Design the arm that holds a travel encoder and its measuring wheel against the track of a rolling gantry. Sizes are from the centre of the gantry wheel's axle, 75 mm above the track.

- Pivot: a 15.94 mm journal on the axle, with 4.4 mm between its shoulders.
- The leg above leans 24° from upright. The arm's working line is square to the leg, so it falls 24° towards the track.
- Measuring wheel: 63.7 mm diameter, on the encoder's shaft.
- Encoder: 40 mm body, 20 mm pilot, three M3 threads at 120° on a 15 mm radius. It sits beside the 150 mm gantry wheel and must not touch it.
- A tension spring giving 21 N pulls up the leg, on a line 17.5 mm from the axle on the side away from the encoder.
- The arm swings up to 5° over uneven track.
- Two a year.

The geometry gives the length. The encoder's axis must sit 75 − 31.8 = 43.2 mm below the axle, on a line falling 24°, so the centres are 43.2 / sin 24° = 106 mm apart. That leaves 11 mm between the encoder's body and the gantry wheel.

The largest load is the spring's 21 N, so a flat 4 mm plate of 5052 aluminium is enough. It is laser-cut and anodised, and only the 16 mm pivot is reamed, because it is the only hole that turns on a journal. The plate leaves 0.4 mm of end play on the journal.

A 26 mm round end leaves 5 mm of metal about the pivot. A 42 mm round end backs the encoder, with a 20.3 mm hole for its pilot. A short horn carries the spring hole at 17.5 mm. The spring presses the wheel down with 21 x 17.5 / 97 = 3.8 N, besides the encoder's weight.

The model, in FreeCAD:

```python
"""Encoder arm."""

import FreeCAD as App
import Part
from FreeCAD import Vector
from math import cos, pi, radians, sin, sqrt

CLEAR = {3: 3.4, 4: 4.5, 5: 5.5, 6: 6.6, 8: 9, 10: 11}

WHEEL_D = 150
SPACER_D = 16
LEAN = 24
MEASURE_D = 200 / pi
ARM_T, ARM_HORN, ARM_EYE = 4, 17.5, 10
ARM_L = (WHEEL_D - MEASURE_D) / 2 / sin(radians(LEAN))
ARM_W = 20
HUB_R = 13
ENCODER_D = 40
ENCODER_PILOT = 20
ENCODER_SCREWS = [(15 * cos(radians(a)), 15 * sin(radians(a))) for a in (60, 180, 300)]
ARM_HOLES = [(0, 0, SPACER_D)] + [(ARM_L + x, y, CLEAR[3]) for x, y in ENCODER_SCREWS]


def drill(shape, holes):
    return shape.cut([Part.makeCylinder(d / 2, ARM_T + 2, Vector(x, y, -1)) for x, y, d in holes])


# Where the straight sides meet the round ends
eye_r, half_w, encoder_r = ARM_EYE / 2, ARM_W / 2, ENCODER_D / 2 + 1
horn_x = -sqrt(HUB_R**2 - eye_r**2)
hub_x = sqrt(HUB_R**2 - half_w**2)
encoder_x = ARM_L - sqrt(encoder_r**2 - half_w**2)

horn_low, horn_high = Vector(horn_x, -eye_r, 0), Vector(horn_x, eye_r, 0)
eye_low, eye_high = Vector(-ARM_HORN, -eye_r, 0), Vector(-ARM_HORN, eye_r, 0)
hub_low, hub_high = Vector(hub_x, -half_w, 0), Vector(hub_x, half_w, 0)
encoder_low, encoder_high = Vector(encoder_x, -half_w, 0), Vector(encoder_x, half_w, 0)

outline = [
    Part.Arc(horn_low, Vector(0, -HUB_R, 0), hub_low),
    Part.LineSegment(hub_low, encoder_low),
    Part.Arc(encoder_low, Vector(ARM_L + encoder_r, 0, 0), encoder_high),
    Part.LineSegment(encoder_high, hub_high),
    Part.Arc(hub_high, Vector(0, HUB_R, 0), horn_high),
    Part.LineSegment(horn_high, eye_high),
    Part.Arc(eye_high, Vector(-ARM_HORN - eye_r, 0, 0), eye_low),
    Part.LineSegment(eye_low, horn_low),
]
arm = Part.Face(Part.Wire([curve.toShape() for curve in outline])).extrude(Vector(0, 0, ARM_T))
arm = drill(arm, [
    (ARM_L, 0, ENCODER_PILOT + 0.3),
    (-ARM_HORN, 0, 4),  # the spring hooks in here
])
arm = drill(arm, ARM_HOLES)

result = arm
Part.show(result)
```
